This is the stiff shaft inside one half of a pool robot's roller brush.

- Four soft rubber-like rings, each 31 wide, slide on end to end. Their bores are hexagons of 23.3 to 23.7 across flats and should be slightly stretched.
- A drive gear's plug enters one end and a bearing plug the other, each 14 deep. Both will be shaped to suit this part's inside, and must pass or resist 0.2 N m without glue.
- A loose ballast tube, 15.9 across and 95 long, lies between the plugs.
- Speed 105 rpm, in chlorinated water of up to 35 °C.
- Needed: 40,000 a year.

Everything here is the same along the whole length, so I extrude it and saw it to 124 mm, the width of four rings. PVC extrudes well and stands pool water.

The outside is a hexagon of 24 across flats. It stretches the rings by 0.3 to 0.7 and drives them by shape. The inside is a round bore of 16.3, which leaves 0.4 for the ballast tube.

Six keyways, 4 wide and reaching out to R9.8, turn the plugs without glue. They point at the hexagon's corners, where there is most material, and still leave 2.5 mm of wall at the thinnest. Between them the wall is 3.9 mm at the flats.

With 0.2 N m at a radius of about 9 mm, the keys share only 22 N.

The model, in OpenSCAD:

```openscad
// Brush core.

$fn = 96;

eps = 0.01;

RINGS = 4;
RING_W = 31;
CORE_AF = 24;
CORE_BORE = 16.3;
SPLINE_W = 4;
SPLINE_R = 9.8;

// The section inside the brush core: a round bore with six keyways.
module splined() {
    circle(d = CORE_BORE);
    for (i = [0:5])
        rotate(30 + i * 60)
            translate([0, -SPLINE_W / 2])
                square([SPLINE_R, SPLINE_W]);
}

module core() {
    difference() {
        linear_extrude(RINGS * RING_W)
            rotate(30)
                circle(r = CORE_AF / 2 / cos(30), $fn = 6);
        translate([0, 0, -eps])
            linear_extrude(RINGS * RING_W + 2 * eps)
                splined();
    }
}

core();
```
